Our guide robot's front wheels need a rim between a bought solid tyre and two bought bearings.

From the wheel's middle plane: the bearings are 8 x 22 x 7, with outer faces at +15 and -15. A 12 mm spacer lies between their inner rings. The fork's legs stand at 18 mm on each side.

The tyre is 138 across and 30 wide. Its bore is 100 mm and 27 wide, and is meant to be stretched by 2 mm on the diameter. A groove runs round the middle of the bore, 2 mm deep, 10 wide at its mouth and 6 at its floor.

The wheel carries about 31 N standing. When it meets a step it takes 500 N towards its centre. It runs on wet pavements in sun. We build 100 wheels a year and have no money for moulds.

Without moulds and at 100 a year I print the rim, in ASA because it stands sun and rain. It lies flat in the printer, so the layers follow the wheel's plane and the load runs along them.

The outside is 102 mm, which gives the tyre its stretch. A ridge 2 mm high with sloping sides fills the tyre's groove and keeps the tyre from walking off sideways.

Ten spokes, 2.6 mm thick and 27 wide, join the rim to a 30 mm hub. If one spoke took the whole step, 500 N over 70 mm² would be 7 MPa.

The hub is 30 long, level with the bearings' outer faces and 3 mm clear of each fork leg. Printed holes are not round enough for bearings, so both seats are bored afterwards to 21.96, a light press. The 19 mm hole between them leaves a 1.5 mm shoulder behind each bearing and clears the spacer.

CAD program (OpenSCAD, mm):

```openscad
// Caster rim.

$fn = 180;

SIDES = [-1, 1];  // left, right
CASTER_HALF = 15;
CASTER_RIM_R = 49;
CASTER_HUB = 15;
SPOKES = 10;
RIM_SEAT = [21.96, 7];  // for a 608 bearing
RIM_BEAD = [5, 2];  // half width and height
eps = 0.01;

width = 2 * (CASTER_HALF - 1.5);

// The ridge that keeps the caster's tyre on its rim.
module bead(r) {
    half = RIM_BEAD[0];
    high = RIM_BEAD[1];
    polygon([
        [CASTER_RIM_R, -half],
        [r, -half],
        [r + high, high - half],
        [r + high, half - high],
        [r, half],
        [CASTER_RIM_R, half]
    ]);
}

module rim() {
    rotate_extrude() {
        translate([CASTER_RIM_R - 1.5, -width / 2])
            square([3.5, width]);
        bead(CASTER_RIM_R + 2);
    }
}

module spokes() {
    for (i = [0 : SPOKES - 1])
        rotate([0, 0, i * 360 / SPOKES])
            translate([31, 0, 0])
                cube([35, 2.6, width], center = true);
}

difference() {
    union() {
        rim();
        spokes();
        cylinder(r = 15, h = 2 * CASTER_HUB, center = true);
    }
    for (s = SIDES)
        translate([0, 0, s * (CASTER_HUB - RIM_SEAT[1] / 2 + eps / 2)])
            cylinder(d = RIM_SEAT[0], h = RIM_SEAT[1] + eps, center = true);
    cylinder(d = 19, h = 2 * CASTER_HUB + 2 * eps, center = true);
}
```
